A robot arm's flat fork hangs below its wrist servo, and this small upright joins the two. The datum is the wrist's roll axis at the front face of the horn. One long arm of the horn points down, with a row of holes on its centreline; those 8.7 and 17.5 mm below the axis are free, and each grips a 1.2 mm pin or takes a 1.7 mm screw. The horn's central screw has a 4 mm head and must stay reachable from the front. The fork's top face lies 29 mm below the axis, and its neck is 25 mm wide. A 15 g cup sits 50 mm ahead of the datum, and the hand rolls 80° to either side. Weight counts, as this is near the end of the arm. One a year, used indoors.

The cup bends the joint with 0.147 N x 50 mm = 7.4 N mm, little enough for 5 mm foam board, which keeps the end of the arm light. The outline is all straight lines and is cut with a sharp knife along a steel rule, since a laser would melt the board's polystyrene core and could set it alight. The fine holes are drilled.

The piece starts 5 mm below the axis, which leaves the horn's central screw open. It is 10 mm wide there and spreads to 25 mm at 20 mm below, the full width of the fork's neck. The foot then gives 25 x 5 mm for glue: 7.4 / (25 x 5² / 6) = 0.07 MPa.

One screw goes through a 1.8 mm hole 17.5 mm down. A dowel 8.7 mm down, in a blind 1.2 mm hole 4 mm deep, stops the piece from turning about that screw.

CAD program (FreeCAD, mm):

```python
"""Hanger. The origin is on the wrist's roll axis at the horn's front face; y points up and z forward."""

import FreeCAD as App
import Part
from FreeCAD import Vector

BOARD_T = 5
LINK_HOLE_D = 1.8
DOWEL_D = 1.2
DOWEL_DEPTH = 4
HANGER_TOP, HANGER_KNEE, FORK_DROP = 5, 20, 29  # below the wrist axis
HANGER_TOP_W, NECK_W = 10, 25
HORN_HOLE_END = 2
HORN_HOLE_PITCH = 2.2
HORN_LONGEST = 19.5  # the cross horn's lower arm, behind the hanger


def horn_holes(reach, angles, inward=0):
    """On each of these arms of a horn, the outermost hole, or one so many further in."""
    hole = Vector(reach - HORN_HOLE_END - inward * HORN_HOLE_PITCH, 0, 0)
    return [App.Rotation(Vector(0, 0, 1), angle).multVec(hole) for angle in angles]


LOWER_ARM = (270,)
HANGER_SCREWS, HANGER_DOWELS = horn_holes(HORN_LONGEST, LOWER_ARM), horn_holes(HORN_LONGEST, LOWER_ARM, inward=4)


def hanger_outline():
    half = [(HANGER_TOP_W / 2, -HANGER_TOP), (NECK_W / 2, -HANGER_KNEE), (NECK_W / 2, -FORK_DROP)]  # the right-hand edge, from the top down to the foot
    points = [Vector(-x, y, 0) for x, y in half] + [Vector(x, y, 0) for x, y in half[::-1]]
    return Part.Face(Part.makePolygon(points + points[:1]))


outline = hanger_outline()
screws = HANGER_SCREWS
dowels = HANGER_DOWELS

board = outline.extrude(Vector(0, 0, BOARD_T))
for places, diameter, depth in ((screws, LINK_HOLE_D, BOARD_T), (dowels, DOWEL_D, DOWEL_DEPTH)):
    for place in places:
        board = board.cut(Part.makeCylinder(diameter / 2, depth, place))

result = board
Part.show(result)
```
